Please close the back of our robot's chest and brace its shoulders. Datum is the chest's centre, in mm: x left, y back, z up.

- Shoulder tabs: inner faces at x ±57.5, spanning z 20.5 to 30.5, M3 screws at y 5, z 24.75. Each pushes or pulls up to 32 N along y.
- Neck beam: top at z 36.5, M3 screws at x ±5, y 56.85.
- Battery tray: rear face at y 64, M3 threads at x ±14 and ±38.5, z -40.5.
- Controller board: front face at y 72, M3 screws at x ±28, z 24 and -56.
- Its cover: 69 wide, 93 high, centred at z -16, M3 screws at x ±38.5, z 20 and -40.5.
- A rocker switch, cut-out 19.2 x 13, reachable beside the cover.
- Each arm's leads are tied near the top edge.

Hundred a year.

Shoulders, neck, tray and board all meet here, so one folded sheet replaces several struts. I use 1.5 mm 5052 aluminium, laser-cut, folded and anodised.

The face lies on the tray at y 64. At the top corners two stays fold forward to the shoulder tabs. They are 22 mm deep at the root and 10 mm at the ends, as high as the tabs. At the screw hole 32 N over (10 - 3.4) × 1.5 mm² is only 3 MPa. The face has it harder, since the stays push square on it and bend it. A 50 x 33 mm window in its upper middle would leave only 11.5 mm above it: if that strip alone took a stay's load to the lip, 32 N × 43 mm over 11.5 × 1.5² / 6 mm³ would be 320 MPa, and the sheet yields at about 195 MPa. The sides would lead some of the load down to the tray, but I can't count on how much, so the face has no window there. The narrowest place is between the top edge and the switch's cut-out, less the nut's hole: 32 N × 18.25 mm over 15.7 × 1.5² / 6 mm³ is 99 MPa, which holds. A 27 mm lip folds forward over the neck beam and shares its screws.

The holes for the board's standoffs and the cover's upper nuts are drilled to 4.2 mm for clinched parts, since their backs can't be reached later. The lower cover screws go through plain 3.4 mm holes into the tray's threads.

The switch sits at x -44.5, outside the cover's edge at 34.5. A matching window on the other side and two low in the middle save weight. Two holes near the top edge take the cable ties.

The model, in CadQuery:

```python
"""Back plate. Carries board, cover and switch; two stays fold forward to the shoulder tabs"""

import cadquery as cq

SHEET = 1.5
BEND_R = 1.5
BEND_ZONE = SHEET + BEND_R
M3_HOLE = 3.4
CLINCH_HOLE = 4.2  # drilled, for self-clinching M3 nuts and standoffs
SERVO_MID = 10.1  # from the axis of the neck's servo to the middle of its case
EAR_PITCH, EAR_ACROSS = 49.5, 10
WINDOW_L = 41
EAR_HOLES = [(x * EAR_PITCH / 2 - SERVO_MID, y * EAR_ACROSS / 2) for x in (1, -1) for y in (1, -1)]
WALL_TOP = 10
CHEST_H = WINDOW_L
CHEST_TAB_H = 61
SHOULDER_X = 59
SPINE_W = 27
BREAST_TOP = 38
NECK_Y = 22
BACK_Y, BACK_W, BACK_LIP_Y, BAND_BOTTOM, SKIRT_BOTTOM = 64, 86, 52, -12, -46
BACK_WINDOWS = [(-26.5, 30, 15), (-53.5, 40, 10)]  # height of the middle, width, height; none higher up, where the stays bend the face
STAY_X = SHOULDER_X - SHEET  # the stays lie inside the shoulder tabs
STAY_END, STAY_W, STAY_ROOT = 0.5, (CHEST_TAB_H - CHEST_H) / 2, 22
SWITCH_X, SWITCH_Z, SWITCH_CUT = -44.5, 1, (19.2, 13)  # rocker switch 21 x 15, upright
BOARD_L = 88
BOARD_W = 64
BOARD_Z = -16
BOARD_HOLES = [(x * 40, y * 28) for x in (1, -1) for y in (1, -1)]
COVER_W = BOARD_W + 5
COVER_H = BOARD_L + 5
LUG_X = 38.5
LUG_TOP = 20
LUG_BOTTOM = -40.5
BACK_TOP, BACK_BOTTOM = BOARD_Z + COVER_H / 2, BOARD_Z - COVER_H / 2
TIE_HOLE_X, TIE_HOLE_Z = 44, BACK_TOP - 3.5
TRAY_SCREWS, LOWER_LUGS, UPPER_LUGS = ([(x, z), (-x, z)] for x, z in ((14, LUG_BOTTOM), (LUG_X, LUG_BOTTOM), (LUG_X, LUG_TOP)))
BOARD_POSTS = [(y, BOARD_Z + x) for x, y in BOARD_HOLES]
THROUGH = 200


def sheet_section(workplane, start_y, corner, end_x):
    """Section of folded sheet: up from start_y to the outer corner, then back to end_x, with the metal inside."""
    x, y = corner
    return (
        workplane.moveTo(x, start_y)
        .lineTo(x, y - BEND_ZONE)
        .tangentArcPoint((-BEND_ZONE, BEND_ZONE))
        .lineTo(end_x, y)
        .lineTo(end_x, y - SHEET)
        .lineTo(x - BEND_ZONE, y - SHEET)
        .tangentArcPoint((BEND_R, -BEND_R))
        .lineTo(x - SHEET, start_y)
        .close()
    )


def both_sides(half):
    """An outline that is symmetric about x = 0, from its right half."""
    return [*half, *[(-x, y) for x, y in half[::-1]]]


back, root = BACK_Y + SHEET, STAY_X - BEND_ZONE - 1
side = [(COVER_W / 2, BACK_BOTTOM), (COVER_W / 2, SKIRT_BOTTOM - 3), (BACK_W / 2, SKIRT_BOTTOM), (BACK_W / 2, BAND_BOTTOM), (root, BAND_BOTTOM), (root, BACK_TOP)]

# stay
stay_outline = (
    cq.Workplane("YZ")
    .polyline([
        (STAY_END, BACK_TOP), (STAY_END, BACK_TOP - STAY_W), (WALL_TOP + 2, BACK_TOP - STAY_W),
        (BACK_Y - 8, BACK_TOP - STAY_ROOT), (back, BACK_TOP - STAY_ROOT), (back, BACK_TOP),
    ])
    .close()
    .extrude(THROUGH)
)
stay_hole = cq.Workplane("YZ").center(EAR_ACROSS / 2, EAR_PITCH / 2).circle(M3_HOLE / 2).extrude(THROUGH)
stay = (
    sheet_section(cq.Workplane("XY", origin=(0, 0, BACK_TOP - STAY_ROOT)), STAY_END, (STAY_X, back), root)
    .extrude(STAY_ROOT)
    .intersect(stay_outline)
    .edges("|X and <Y")
    .fillet(2)
    .cut(stay_hole)
)

# spine, with the lip under the neck's servo
ear_holes = (
    cq.Workplane("XY", origin=(0, 0, BREAST_TOP))
    .pushPoints([(y, NECK_Y - x) for x, y in EAR_HOLES[2:]])
    .circle(M3_HOLE / 2)
    .extrude(-SHEET)
)
spine = (
    sheet_section(cq.Workplane("YZ"), BACK_TOP - 1, (back, BREAST_TOP), BACK_LIP_Y)
    .extrude(SPINE_W / 2, both=True)
    .edges("|Z and <Y")
    .fillet(2)
    .cut(ear_holes)
)

# face
face = (
    cq.Workplane("XZ", origin=(0, back, 0))
    .polyline(both_sides(side))
    .close()
    .extrude(SHEET)
    .edges("|Y and (not >Z)")
    .fillet(2)
    .pushPoints([*BOARD_POSTS, *UPPER_LUGS])
    .circle(CLINCH_HOLE / 2)
    .cutBlind(SHEET)
    .pushPoints([*TRAY_SCREWS, *LOWER_LUGS, (TIE_HOLE_X, TIE_HOLE_Z), (-TIE_HOLE_X, TIE_HOLE_Z)])
    .circle(M3_HOLE / 2)
    .cutBlind(SHEET)
    .pushPoints([(SWITCH_X, SWITCH_Z)])
    .rect(SWITCH_CUT[1], SWITCH_CUT[0])
    .cutBlind(SHEET)
)
windows = [(0, z, width, height) for z, width, height in BACK_WINDOWS]  # for lightness
for x, z, width, height in [(-SWITCH_X, SWITCH_Z, SWITCH_CUT[1], SWITCH_CUT[0]), *windows]:
    face = face.cut(
        cq.Workplane("XZ", origin=(0, back, 0))
        .center(x, z)
        .rect(width, height)
        .extrude(SHEET)
        .edges("|Y")
        .fillet(4)
    )

result = face.union(stay).union(stay.mirror("YZ")).union(spine)
```
